- Locks a hand-turned mirror adjuster once the beam is aligned, so that vibration can't turn it. Three per robot, 300 a year.
- The adjuster is a brass screw, M4 x 0.5, through a tapped aluminium plate. Its knob, 9 across, stands 9 above that plate at the nominal setting and moves a millimetre or so either way.
- This part goes on from the screw's point before the screw is fitted, and bears on the plate.
- The plate's nearest edge is 4.5 from the screw's axis.
- Tightened and freed with the fingers, with no tool near the mirror.
- Springs load the adjusters unequally, the hardest pressed with about 21 N.

Fingers have to reach it between plate and knob, so it is a round nut instead of a hexagon. At 9 mm across it matches the knob, and its rim comes just level with the plate's nearest edge.

It is 3 mm high. That gives six turns of the 0.5 mm thread and leaves 6 mm under the knob for fingers and for the adjuster's own travel.

Holding is easy with so fine a thread. A twist of 0.1 N m gives roughly 0.1 / (0.2 x 0.004) = 125 N of clamping, against 21 N at most from the springs.

A plain rim is too smooth for that twist. At a friction of 0.3 the fingers would have to pinch it with 0.1 / (2 x 0.3 x 0.0045) = 37 N, on a band only 2.5 mm high. So the rim has a straight knurl of 0.5 mm pitch, 0.2 mm deep and 9 mm across its ridges. The skin beds into the grooves and pushes on their flanks. If that only doubles the grip, to 0.6, the pinch falls to 0.1 / (2 x 0.6 x 0.0045) = 19 N.

I turn it from C360 brass bar to 8.85 mm and roll the knurl while the bar is still solid, which raises the rim to 9 mm at most. Then I drill and tap it, and part it off. Brass cuts cleanly at this pitch and runs smoothly on the plate. The outer rim has a 0.5 mm chamfer, and tumbling takes off the burrs.

CAD program (CadQuery, mm):

```python
"""Lock nut."""

import cadquery as cq

KNOB_D = 9
LOCK_NUT_H = 3
KNURL_TEETH, KNURL_DEEP = 56, 0.2  # straight, 0.5 pitch, rolled; KNOB_D is across its ridges


def knob(d, low, high):
    return [(d / 2, low), (d / 2, high - 0.5), (d / 2 - 0.5, high), (0, high)]


def make_lock_nut():
    groove = (
        cq.Workplane("XY")
        .polyline([(-KNURL_DEEP, 0), (0.03, -KNURL_DEEP - 0.03), (0.03, KNURL_DEEP + 0.03)])  # 90 degrees, open past the rim
        .close()
        .extrude(LOCK_NUT_H)
        .val()
    )
    knurl = (
        cq.Workplane("XY")
        .polarArray(KNOB_D / 2, 180 / KNURL_TEETH, 360, KNURL_TEETH)
        .eachpoint(lambda loc: groove.moved(loc))
    )
    return (
        cq.Workplane("XZ")
        .polyline([(0, 0), *knob(KNOB_D, 0, LOCK_NUT_H)])
        .close()
        .revolve(360, (0, 0), (0, 1))
        .cut(knurl)
        .copyWorkplane(cq.Workplane("XY", origin=(0, 0, LOCK_NUT_H)))
        .hole(4)
    )


result = make_lock_nut()
```
